This carries a robot's first joint on an upright travelling plate. Datum: plate face z = 0, joint axis x = y = 0, y up.
- Plate: M20 threads at x ±325, y ±70 and ±210; 20 mm dowels at x ±325, y 0, standing out 27 mm.
- Reducer output: 280 mm across, face z 140, twelve M16 on 200 mm, screwed from behind.
- Cable tube: 70 mm, on the axis from z 116.
- Connector plate: 290 × 92 mm on face y 240, centred at x −125, z 90. Its cables reach the tube through a 66 mm rubber bush; coolant stays out.
- Battery box: on the flange's front, z 40, held by M6 screws at (148, 204) and (297, 204).
- Joint stop: toggle pivot at (334, 0), face z 168; 36 mm pins, 80 mm deep, at (266, ±92), faces z 143. At peak torque the joint presses on the stop with 35 kN. The stretched arm at full speed strikes it with 2.7 kJ, which bend a pin by 20 degrees; the blow lands 40 mm above the pin's face.

Overhang 5.5 kN m; peak torque 7,800 N m. 40 a year.

A hollow cone is the short way from a 280 mm output to a wide bolt pattern, and cables can loop inside it. With a connector box and stop bosses added, that means a casting. Ductile iron takes the stop's blows; sand cores form the hollows, and it is milled from three sides. The 4 mm gauge hole for the joint's zero is drilled from a fourth, below.

The flange is 720 × 480 × 40 mm, pocketed from behind to a 15 mm skin between ribs. Only two 70 mm lands under the screws touch the plate, so it can't rock on its middle. The overhang pulls each top screw with 5,500×0.21/0.196 = 5.9 kN. One dowel enters a hole, the other a slot.

The cone narrows from 410 to 330 mm with walls of about 15 mm. A cast partition with a 66 mm hole shuts off the connector box.

The stop pins stand in 76 mm bosses on one hollow pedestal, and webs lead their load to the cone. At full speed the arm bends a pin, by 0.35 rad, with up to 2,700/(0.35×0.04) = 193 kN. The upper 49.4 mm of its bore are then pressed one way and the lower 30.6 mm the other, with 193,000/(36×18.8) = 285 MPa. EN-GJS-400-15 yields at 250 MPa, so the casting must be ordered in EN-GJS-500-7, which yields at 320.

The model, in FreeCAD:

```python
"""Base."""

import math
import FreeCAD as App
import Part
from FreeCAD import Vector

R1_CARRIER, R1_OUT = 280, (200, 12, 16)
DOWEL_SLOT = 2  # of two dowels, one enters a reamed hole and the other a slot that is so much longer than wide
LEAD_IN = 0.6
STOCK = 3
BASE_PLATE, BASE_TOP, BASE_CONE, BASE_WALL, BASE_LAND = (720, 480, 40), 140, (410, 330), 15, 70
BASE_BOLTS, BASE_PINS = [(x, y) for x in (-325, 325) for y in (-210, -70, 70, 210)], [(x, y) for x in (-335, 335) for y in (-165, 165)]
BASE_SHIPPING, BASE_JACKS = [(x, math.copysign(130, y)) for x, y in BASE_PINS], [(x, y) for x in (-348, 348) for y in (-210, 210)]
BASE_DOWELS = [(x, 0) for x in (-325, 325)]
BASE_DOWEL_SEAT = (20, 29)
PARTITION = (126, 138)
HARNESS_HOLE = 66
HARNESS_AT = (-85, 89)
PANEL_X = (-270, 20)
PANEL_Z = (44, 136)
WINDOW = (250, 56)
PANEL_SCREWS = [(x, y) for x in (-135, -45, 45, 135) for y in (-37, 37)]
BATTERY_SCREWS = [(148, 204), (297, 204)]
J1_TUBE = (70, 116)
STOP_PIN = 36
STOP_DEEP = 80
PIN_HOLE = 2
PIN_BOSS = 76
TOWER_TOP = 143
PIVOT_TOP = 168
TOGGLE_AT = (334, 0)
TOGGLE = 48
TOGGLE_PINS = [(266, 92), (266, -92)]
ZERO_HOLE = (4, 8)  # a pair at each joint: a gauge with two pins enters both when the axis stands at zero
CLEAR = {16: 17.5, 20: 22}
CAP_HEAD = {16: 24}  # ISO 4762: head


def circle_of(pcd, count):
    """Evenly spaced points, the first half a step from x."""
    angles = [math.radians(180 / count + k * 360 / count) for k in range(count)]
    return [(pcd / 2 * math.cos(a), pcd / 2 * math.sin(a)) for a in angles]


def facing(origin, z, x):
    return App.Placement(Vector(*origin), App.Rotation(x, z.cross(x), z, "ZXY"))


X, Y, Z = Vector(1, 0, 0), Vector(0, 1, 0), Vector(0, 0, 1)
FLOOR = App.Placement()
FRONT = facing((0, 0, 0), -Y, X)  # profile in x and z, extrude toward -y
BASE_PLANE = facing((0, 0, BASE_TOP), Z, X)
PANEL_PLANE = facing((sum(PANEL_X) / 2, BASE_PLATE[1] / 2, sum(PANEL_Z) / 2), Y, -X)
PIVOT_PLANE = facing((*TOGGLE_AT, PIVOT_TOP), Z, X)
HARNESS_PLANE = facing((HARNESS_AT[0], PARTITION[1] - 2, HARNESS_AT[1]), -Y, Z)
BASE_ZERO = facing((0, -186, 110), -Y, Z)


def disc(d, z0, z1, on=FLOOR, at=((0, 0),), end=None):
    """Cylinders along the plane's z; with end, cones that have that diameter at z1."""
    axis = on.Rotation.multVec(Z)
    starts = [on.multVec(Vector(x, y, z0)) for x, y in at]
    if end:
        return [Part.makeCone(d / 2, end / 2, z1 - z0, start, axis) for start in starts]
    return [Part.makeCylinder(d / 2, z1 - z0, start, axis) for start in starts]


def holes(d, depth, on, at):
    """Holes drilled into the plane from above."""
    return disc(d, -depth, 0, on, at)


def block(x0, x1, y0, y1, z0, z1):
    return Part.makeBox(x1 - x0, y1 - y0, z1 - z0, Vector(x0, y0, z0))


def prism(points, z0, z1, on=FLOOR, r=0):
    axis = on.Rotation.multVec(Z)
    outline = [on.multVec(Vector(x, y, z0)) for x, y in points]
    solid = Part.Face(Part.makePolygon(outline + outline[:1])).extrude(axis * (z1 - z0))
    if r:
        solid = solid.makeFillet(r, [e for e in solid.Edges if abs(e.tangentAt(e.FirstParameter).dot(axis)) > 0.99])
    return solid


def corners(x0, x1, y0, y1):
    return [(x0, y0), (x1, y0), (x1, y1), (x0, y1)]


def rectangle(wide, high):
    return corners(-wide / 2, wide / 2, -high / 2, high / 2)


def lobes(centres, d, z0, z1):
    """The belt line round two equal circles, extruded."""
    a, b = [Vector(x, y, z0) for x, y in centres]
    along = (b - a).normalize() * (d / 2)
    side = Z.cross(along)
    wire = Part.Wire([
        Part.LineSegment(a - side, b - side).toShape(),
        Part.Arc(b - side, b + along, b + side).toShape(),
        Part.LineSegment(b + side, a + side).toShape(),
        Part.Arc(a + side, a - along, a - side).toShape(),
    ])
    return Part.Face(wire).extrude(Vector(0, 0, z1 - z0))


def spun(points):
    """Points (radius, z) revolved about z."""
    outline = [Vector(0, r, z) for r, z in points]
    return Part.Face(Part.makePolygon(outline + outline[:1])).revolve(Vector(0, 0, 0), Z, 360)


wide, high, thick = BASE_PLATE
skin = thick - BASE_WALL

# casting
base = prism(rectangle(wide, high), -STOCK, thick, r=28)
base = base.makeFillet(6, [e for e in base.Edges if e.CenterOfMass.z > thick - 0.1])
base = base.fuse(spun([
    (0, thick - 1), (BASE_CONE[0] / 2 + 12, thick - 1), (BASE_CONE[0] / 2 - 3, thick + 10), (BASE_CONE[1] / 2, BASE_TOP - 10),
    (BASE_CONE[1] / 2 - 10, BASE_TOP),
    (152, BASE_TOP), (150, BASE_TOP + 3 + STOCK), (0, BASE_TOP + 3 + STOCK)])).removeSplitter()
base = base.fuse(prism(corners(PANEL_X[0] - 2, PANEL_X[1] + 2, thick - 8, PANEL_Z[1] + 2), -high / 2 - STOCK, -100, FRONT, 10))  # connector box
base = base.fuse(disc(26, -20, 0, BASE_ZERO, end=22)).removeSplitter()
base = base.cut(block(BASE_LAND - wide / 2, wide / 2 - BASE_LAND, -high, high, -STOCK, 3))
for x0, x1 in ((BASE_LAND - wide / 2, -110), (-96, 96), (110, wide / 2 - BASE_LAND)):  # pockets between ribs
    for y0, y1 in ((28 - high / 2, -14), (14, high / 2 - 28)):
        base = base.cut(prism(corners(x0, x1, y0, y1), 0, skin, r=15))
for x, y in TOGGLE_PINS:  # webs from the J1 stop to the cone
    base = base.fuse(prism([(100, (y - BASE_WALL) / 2), (x, y - BASE_WALL / 2), (x, y + BASE_WALL / 2), (100, (y + BASE_WALL) / 2)], 3, BASE_TOP - 14))
base = base.removeSplitter()
base = base.cut(spun([
    (0, 0), (BASE_CONE[0] / 2 - BASE_WALL, 0), (BASE_CONE[0] / 2 - BASE_WALL, thick), (BASE_CONE[1] / 2 - BASE_WALL + 8, BASE_TOP - 33),
    (BASE_CONE[1] / 2 - 20, BASE_TOP - 27), (0, BASE_TOP - 27)]))
base = base.fuse(block(-160, PANEL_X[1] + 2, PARTITION[0], 200, thick + 2, PANEL_Z[1] - 10)).removeSplitter()
base = base.cut(prism(corners(PANEL_X[0] + 10, PANEL_X[1] - 10, thick + 14, PANEL_Z[1] - 11), 16 - high / 2, -PARTITION[1], FRONT, 8))
base = base.cut(prism([(x + HARNESS_AT[0], z + HARNESS_AT[1]) for x, z in rectangle(74, 70)], -PARTITION[0], -98, FRONT, 8))
base = base.cut(disc(HARNESS_HOLE, -10, 20, HARNESS_PLANE))
(x, y), inside = TOGGLE_PINS[0], PIN_BOSS - 2 * BASE_WALL
base = base.fuse(lobes(TOGGLE_PINS, PIN_BOSS - 1, 3, TOWER_TOP - 6)).removeSplitter()  # a hollow pedestal carries the J1 stop
base = base.fuse(disc(PIN_BOSS, thick - 1, TOWER_TOP + STOCK, at=TOGGLE_PINS)).removeSplitter()
base = base.fuse(block(x, TOGGLE_AT[0], -BASE_WALL, BASE_WALL, thick - 1, TOWER_TOP - 7)).removeSplitter()
base = base.fuse(disc(TOGGLE, thick - 1, PIVOT_TOP + STOCK, at=[TOGGLE_AT])).removeSplitter()
base = base.cut(lobes(TOGGLE_PINS, inside, 0, TOWER_TOP - STOP_DEEP - PIN_HOLE - BASE_WALL))
base = base.cut(prism(corners(x - inside / 2 + 1, x + inside / 2 - 1, PIN_BOSS / 2 - y, y - PIN_BOSS / 2), 0, TOWER_TOP - 6 - BASE_WALL, r=12))
base = base.cut(disc(J1_TUBE[0] - 2 * STOCK, 100, 150)).removeSplitter()

# machined faces and bores
for side in (-1, 1):
    land = facing((side * (wide - BASE_LAND) / 2, 0, 0), -Z, Y)
    base = base.cut(prism(rectangle(high + 10, BASE_LAND + 10), 0, STOCK + 0.5, land, 9.5))
base = base.cut(disc(310, 3, 3 + STOCK + 0.5, BASE_PLANE))
base = base.cut(disc(R1_CARRIER, 0, 3.5, BASE_PLANE))
base = base.cut(disc(J1_TUBE[0], J1_TUBE[1] - BASE_TOP, 0.5, BASE_PLANE))
base = base.cut(disc(J1_TUBE[0], -LEAD_IN, 0, BASE_PLANE, end=J1_TUBE[0] + 2 * LEAD_IN))
base = base.cut(disc(TOGGLE + 4, 0, STOCK + 0.5, PIVOT_PLANE))
tower = facing((0, 0, TOWER_TOP), Z, X)
base = base.cut(disc(PIN_BOSS + 4, 0, STOCK + 0.5, tower, TOGGLE_PINS))
base = base.cut(disc(STOP_PIN, -STOP_DEEP - PIN_HOLE, 0.5, tower, TOGGLE_PINS))
base = base.cut(disc(STOP_PIN, -LEAD_IN, 0, tower, TOGGLE_PINS, end=STOP_PIN + 2 * LEAD_IN))
base = base.cut(prism(rectangle(PANEL_X[1] - PANEL_X[0] + 16, PANEL_Z[1] - PANEL_Z[0] + 30), 0, STOCK + 0.5, PANEL_PLANE, 9.5))
base = base.cut(prism(rectangle(*WINDOW), -20, 0.5, PANEL_PLANE, 9.5)).removeSplitter()

# clearance holes for the screws into the reducer's output, spot-faced behind
pcd, count, thread = R1_OUT
grip = 25
base = base.cut(holes(CLEAR[thread], grip, BASE_PLANE, circle_of(pcd, count)))
base = base.cut(holes(CAP_HEAD[thread] + 2, 2.5, facing((0, 0, BASE_TOP - grip), Z, X), circle_of(pcd, count)))

top = facing((0, 0, thick), Z, X)
base = base.cut(holes(CLEAR[20], thick, top, BASE_BOLTS))
base = base.cut(holes(34, 2, top, BASE_BOLTS))
base = base.cut(holes(12, thick, top, BASE_PINS + BASE_SHIPPING))  # for lifting eyes and shipping brackets
base = base.cut(holes(8, thick, top, BASE_JACKS))  # for screws that jack it off its dowels

# a hole and a slot for the dowels
d, deep = BASE_DOWEL_SEAT
x, y = BASE_DOWELS[1]
base = base.cut(disc(d, 0, deep, at=BASE_DOWELS[:1]))
base = base.cut(lobes([(x - DOWEL_SLOT / 2, y), (x + DOWEL_SLOT / 2, y)], d, 0, deep))

base = base.cut(holes(16, 30, PIVOT_PLANE, [(0, 0)]))
base = base.cut(disc(ZERO_HOLE[0], -ZERO_HOLE[1], 1, BASE_ZERO))
base = base.cut(holes(6, BASE_WALL, top, BATTERY_SCREWS[:1]))
base = base.cut(holes(6, 18, top, BATTERY_SCREWS[1:]))
base = base.cut(holes(6, 14, PANEL_PLANE, PANEL_SCREWS))

result = base.removeSplitter()
Part.show(result)
```
